One bearing has to carry the small worm that rolls a sewer camera's head, both sideways and along its axis. It sits in an 8 mm hole through 21 mm of aluminium. The worm's 5.93 mm journal passes through it, with a 7.8 mm shoulder at the inner end and a 9 mm washer at the outer end, 22.2 apart. The thrust is up to 111 N either way at 240 rpm, and the thread's middle lies 14 mm beyond the hole's inner end; the place is dry and greased, and 200 are needed a year.

Ball bearings for thrust both ways would need more than an 8 mm hole. At this load a flanged plain bush does it all, turned and reamed from phosphor bronze.

It runs the full 21 mm of the hole, plus a flange 1 mm thick. That length steadies a worm whose thread hangs out beyond it. Of the 22.2 between shoulder and washer it fills 22, so the worm has 0.2 of end float.

The inner end takes the thrust one way, on about 15 mm²: 111 / 15 = 7.4 MPa. The other way the washer bears on the 11 mm flange with about 3 MPa. The flange also stops the bush in its hole.

Outside it is 8.03 mm, for a press fit. The 6 mm bore may close by 0.03 and still leaves the journal 0.04 of play.

The model, in OpenSCAD:

```openscad
// Roll bush. Carries the roll worm, and takes its thrust both ways

$fn = 96;

PRESS = 0.03;
FORK_W = 70;
FORK_ROOM = [59, 28];
ROLL_JOURNAL = 6;
ROLL_BUSH_D = 8;
ROLL_FLANGE_D = 11;
ROLL_FLANGE = 1;

// Revolves a profile of [diameter, z] about z.
module turn(profile) {
    rotate_extrude()
        polygon([for (p = profile) [p[0] / 2, p[1]]]);
}

module flanged_sleeve(bore, d, length, flange_d, flange) {
    end = flange + length;
    turn([
        [bore, 0],
        [flange_d, 0],
        [flange_d, flange],
        [d, flange],
        [d, end - 0.3],
        [d - 0.6, end],
        [bore, end]
    ]);
}

flanged_sleeve(ROLL_JOURNAL, ROLL_BUSH_D + PRESS, (FORK_W - FORK_ROOM[1]) / 2, ROLL_FLANGE_D, ROLL_FLANGE);
```
